- One of two rods that keep a robot's tool level by forming parallelograms with the arm.
- Its two end eyes must stand 600 mm apart, and turning the rod must trim that distance finely, in place.
- Measured from each eye's centre: the eye's shoulder is at 48 mm and its M10 stud ends at 80 mm. One stud has a pitch of 1.5 mm, the other 1 mm, both right-handed.
- An M10 jam nut, 8.4 mm high, locks each end between shoulder and rod.
- Working load: about 0.7 kN, push and pull.
- Worst load: up to 9.2 kN of push, when a runaway arm hits the link's stop.
- Light, since the arm carries it. Indoors, oil mist.
- 600 a year.

Buckling decides the section. Steel tube of 16 mm outside and 8 mm inside has 3,016 mm⁴. Hinged over 600 mm it buckles at π² x 210,000 x 3,016 / 600² = 17 kN, nearly twice the worst push. Solid bar would weigh a third more and gain only 7% in stiffness.

The thick wall also takes the threads directly, with no welded ends. Beside an M10 thread 122 mm² remains, so 9.2 kN gives 75 MPa. S235 is enough.

The tube is sawn to 480 mm. Each end then lies 60 mm from its eye's centre: 12 mm for the jam nut and some travel, and 20 mm of stud inside. The 25 mm threads leave room to screw in further. One end is tapped at 1.5 mm pitch and the other at 1 mm, so a full turn changes the length by only 0.5 mm. The tube's bore guides both tap drills.

On a rod that is round all over, no spanner can turn it for the trim, or hold it while the jam nuts are tightened. So it has two opposite flats, 14 mm across and 15 mm long, starting 40 mm from the end with the 1.5 mm pitch, beyond the thread and its drilled hole. They leave 140 mm², more than the 122 mm² beside the thread.

The model, in build123d:

```python
"""Rod, along z; z = 0 is its end with the 1.5 mm pitch, 60 mm from that eye's centre."""

import math
from functools import cache
from build123d import *

ARM_L = 600  # lower arm, forearm and both rods, pivot to pivot
PITCH = {3: 0.5, 4: 0.7, 5: 0.8, 6: 1, 8: 1.25, 10: 1.5, 12: 1.75, 16: 2}
TAP_DRILL = {3: 2.5, 4: 3.3, 5: 4.2, 6: 5, 8: 6.8, 10: 8.5, 12: 10.2, 16: 14}
DRILL_POINT = 140
ROD_D, ROD_WALL, ROD_THREAD, ROD_END, EYE_TIP = 16, 4, 10, 60, 80  # the rod ends ROD_END from each pivot
FINE_PITCH = 1  # one eye of each rod: a turn of the rod changes its length by 0.5, and levels the flange
ROD_FLATS = (14, 40, 55)  # across, from, to: a spanner turns the rod here, and holds it against its jam nuts


def near(z, x=0, y=0):
    """A face that looks along +z."""
    return Pos(x, y, z)


def far(z, x=0, y=0):
    """A face that looks along -z; its y runs the other way."""
    return Pos(x, y, z) * Rot(180, 0, 0)


@cache
def turned(*outline):
    """The solid that an outline of (radius, z) sweeps about z."""
    with BuildPart() as solid:
        with BuildSketch(Plane.XZ):
            with BuildLine():
                Polyline(*outline, close=True)
            make_face()
        revolve(axis=Axis.Z)
    return solid.part


def disc(d, z0, z1, mode=Mode.ADD):
    add(turned((0, z0), (d / 2, z0), (d / 2, z1), (0, z1)), mode=mode)


def block(x0, x1, y0, y1, z0, z1, mode=Mode.ADD):
    add(Solid.make_box(x1 - x0, y1 - y0, z1 - z0, Plane((x0, y0, z0))), mode=mode)


def point_length(d, angle=DRILL_POINT):
    return d / 2 / math.tan(math.radians(angle / 2))


def tap(places, size, depth, fine=None):
    """Blind threads, drilled three pitches deeper."""
    r, end = (size - fine if fine else TAP_DRILL[size]) / 2, -depth - 3 * (fine or PITCH[size])
    with Locations(*places):
        add(turned((0, 0), (size / 2, 0), (size / 2, -depth), (r, -depth), (r, end), (0, end - point_length(2 * r))), mode=Mode.SUBTRACT)


ROD_L = ARM_L - 2 * ROD_END
ROD_TAPPED = EYE_TIP - ROD_END + 5

with BuildPart() as rod:
    disc(ROD_D, 0, ROD_L)
    Hole(ROD_D / 2 - ROD_WALL)
    tap([far(0)], ROD_THREAD, ROD_TAPPED)
    tap([near(ROD_L)], ROD_THREAD, ROD_TAPPED, FINE_PITCH)
    across, z0, z1 = ROD_FLATS
    for way in (-1, 1):
        block(*sorted((way * across / 2, way * ROD_D)), -ROD_D, ROD_D, z0, z1, Mode.SUBTRACT)

result = rod.part
```
